A drone's hub is built from two flat plates whose facing sides are 55 mm apart. Twelve of these parts keep that distance. Four more hold a small plate with a 35 g antenna 55 mm above the hub.

Every plate has a 3.4 mm hole on the part's axis at each end. The plates are 1.9 to 2.5 mm thick, and the screws that we stock for them are M3, 8 and 10 mm long. In a hard landing the batteries above press on the twelve with 480 N in all. Expect damp and spray. With 16 to a machine, that makes 2,400 a year.

Each of the twelve carries 480 / 12 = 40 N, which is little, so the screw threads set the size. Round 6061 bar of 6 mm leaves 1.5 mm of wall round an M3 thread. Over the 21 mm² left there, 40 N gives about 2 MPa.

The bar keeps its stock diameter. It is sawn, faced to 55 mm and tapped at both ends, then anodised. The faced length sets the gap between the plates.

Each thread is 8.5 mm deep, with 3 mm of drilled hole beyond it for chips. The longest screw, 10 mm through a 1.9 mm plate, reaches 8.1 mm, so it clamps the plate before it runs out of thread. Both ends are alike, so the part can't go in the wrong way round, and a 0.3 mm chamfer takes off the burr.

The part in FreeCAD (millimetres):

```python
"""Spacer."""

import FreeCAD as App
import Part
from FreeCAD import Vector

CORE = {3: 2.5, 4: 3.3}
STACK = 55
POST_D = 6
THREAD_DEPTH, CHIP_ROOM = {3: 8.5, 4: 11.5}, 3


def tapped(d):
    """A blind tapped hole that enters at z = 0 and ends in the drill's point."""
    core, depth = CORE[d] / 2, THREAD_DEPTH[d]
    point = 0.6 * core
    thread = Part.makeCylinder(d / 2, depth, Vector(0, 0, -depth))
    drill = Part.makeCylinder(core, CHIP_ROOM, Vector(0, 0, -depth - CHIP_ROOM))
    tip = Part.makeCone(0, core, point, Vector(0, 0, -depth - CHIP_ROOM - point))
    return thread.multiFuse([drill, tip]).removeSplitter()


length = STACK
d = POST_D
screw = 3

post = Part.makeCylinder(d / 2, length)
post = post.makeChamfer(0.3, [e for e in post.Edges if isinstance(e.Curve, Part.Circle)])

hole = tapped(screw)
post = post.cut(hole.translated(Vector(0, 0, length)))
post = post.cut(hole.rotated(Vector(0, 0, 0), Vector(1, 0, 0), 180))

result = post
Part.show(result)
```
